This part boils R134a inside the tank of a small chiller and takes about 480 W from water-glycol that may be as warm as 40 °C; it must bear 20 bar inside. Measured from the pump's upright axis and the tank floor, pump and sensors fill a radius of 72 mm, the walls stand 93 mm to the left, 185 mm to the right and 115 mm to front and rear, and the lowest liquid level is at 81 mm. Both ends rise through 8.3 mm holes in the stainless lid, 85 mm behind the axis, the inlet 82 mm to its left and the outlet 96 mm to its right, and end at 203 mm, the inlet in an 8 mm solder socket and the outlet in a tube of 8.2 mm bore. Yearly need: 1,500.

The free space is a ring round the pump, so the coil is a helix on the pump's axis. With a radius of 85 mm it clears the pump and sensors by 9 mm and the left wall by 4 mm.

Six turns of 8 mm tube give 3.2 m, or 0.08 m², and a load of 6 kW/m². The pitch of 11 mm leaves 3 mm between turns for the liquid. The winding runs from 4 to 78 mm above the floor, so all of it stays below the lowest level.

I choose annealed stainless 304. It resists hot glycol and can be welded straight into the lid, with no gland to leak. Its poor conduction matters little: 6,000 x 0.0008 / 15 = 0.3 K across the wall. At 20 bar the 0.8 mm wall sees 2 x 6.4 / 1.6 = 8 MPa.

The tube is bent in one piece, without a joint in the liquid. Bends of 24 mm radius lead to two straight legs, which suit the weld and the brazed ends.

The part in FreeCAD (millimetres):

```python
"""Evaporator, drawn in its place in the cabinet.

The origin is on the floor, under the middle of the cabinet's front; Y runs to the rear, Z up.
The pump's axis stands at X -46, Y 231. The tank floor's upper face is at Z 262, 1 above TANK_FLOOR, its underside.
"""

import math
import FreeCAD as App
import Part
from FreeCAD import Vector

DECK = 241
TANK_Y = 231
FOAM_T = 10
FOAM_LAYERS = 2
LAGGING = FOAM_T * FOAM_LAYERS
TANK_FLOOR = DECK + LAGGING
PUMP_X = -46
COIL_R, COIL_PITCH, COIL_TURNS, COIL_Z, COIL_TOP = 85, 11, 6, TANK_FLOOR + 9, 465
COIL_IN, COIL_OUT, COIL_Y = -128, 50, TANK_Y + COIL_R
EVAPORATOR = (8, 0.8, 24, [(COIL_OUT, COIL_Y, COIL_TOP), (COIL_OUT, COIL_Y, COIL_Z), (PUMP_X, COIL_Y, COIL_Z), (COIL_IN, COIL_Y, COIL_Z + COIL_PITCH * COIL_TURNS), (COIL_IN, COIL_Y, COIL_TOP)],
              (2, (0, 0, 1), COIL_R, COIL_PITCH, COIL_TURNS))


def swept(d, wall, path):
    first = path.Edges[0]
    start = first.valueAt(first.FirstParameter)
    heading = first.tangentAt(first.FirstParameter)
    outer, inner = [
        path.makePipeShell([Part.Wire(Part.makeCircle(r, start, heading))], True, False)
        for r in (d / 2, d / 2 - wall)
    ]
    return outer.cut(inner)


def tangent_arc(start, end, heading):
    """Arc that leaves start along heading, and its heading at end."""
    heading = Vector(heading).normalize()
    chord = end - start
    along = Vector(chord).normalize()
    cosine = heading.dot(along)
    bulge = (heading - along * cosine) * (chord.Length / 2 / (1 + cosine))
    arc = Part.Arc(start, (start + end) * 0.5 + bulge, end).toShape()
    return arc, along * (2 * cosine) - heading


def filleted_corner(start, corner, end, radius):
    """Line, bend and line from start to end by way of corner."""
    back, ahead = (start - corner).normalize(), (end - corner).normalize()
    setback = radius / math.tan(back.getAngle(ahead) / 2)
    bend_start, bend_end = corner + back * setback, corner + ahead * setback
    bend, _ = tangent_arc(bend_start, bend_end, corner - start)
    return [Part.makeLine(start, bend_start), bend, Part.makeLine(bend_end, end)]


def winding_points(corners, winding):
    corner, axis, radius, pitch, turns = winding
    start, axis = corners[corner], Vector(*axis)
    spoke = (start - corners[corner - 1]).normalize().cross(axis) * radius
    arcs = 2 * math.ceil(turns * (pitch + 4) / 2)
    return [start - spoke + App.Rotation(axis, 360 * n).multVec(spoke) + axis * (pitch * n) for n in (turns * (k + 1) / arcs for k in range(arcs))]


def wound_pipe(d, wall, radius, corners, winding):
    corners = [Vector(*corner) for corner in corners]
    lead_in, lead_out = corners[:winding[0] + 1], corners[winding[0] + 1:]
    at, heading = lead_in[-1], lead_in[-1] - lead_in[-2]
    edges = filleted_corner(*lead_in, radius)
    for point in winding_points(corners, winding):
        arc, heading = tangent_arc(at, point, heading)
        edges.append(arc)
        at = point
    edges += filleted_corner(at, *lead_out, radius)
    return swept(d, wall, Part.Wire(edges))


result = wound_pipe(*EVAPORATOR)
Part.show(result)
```
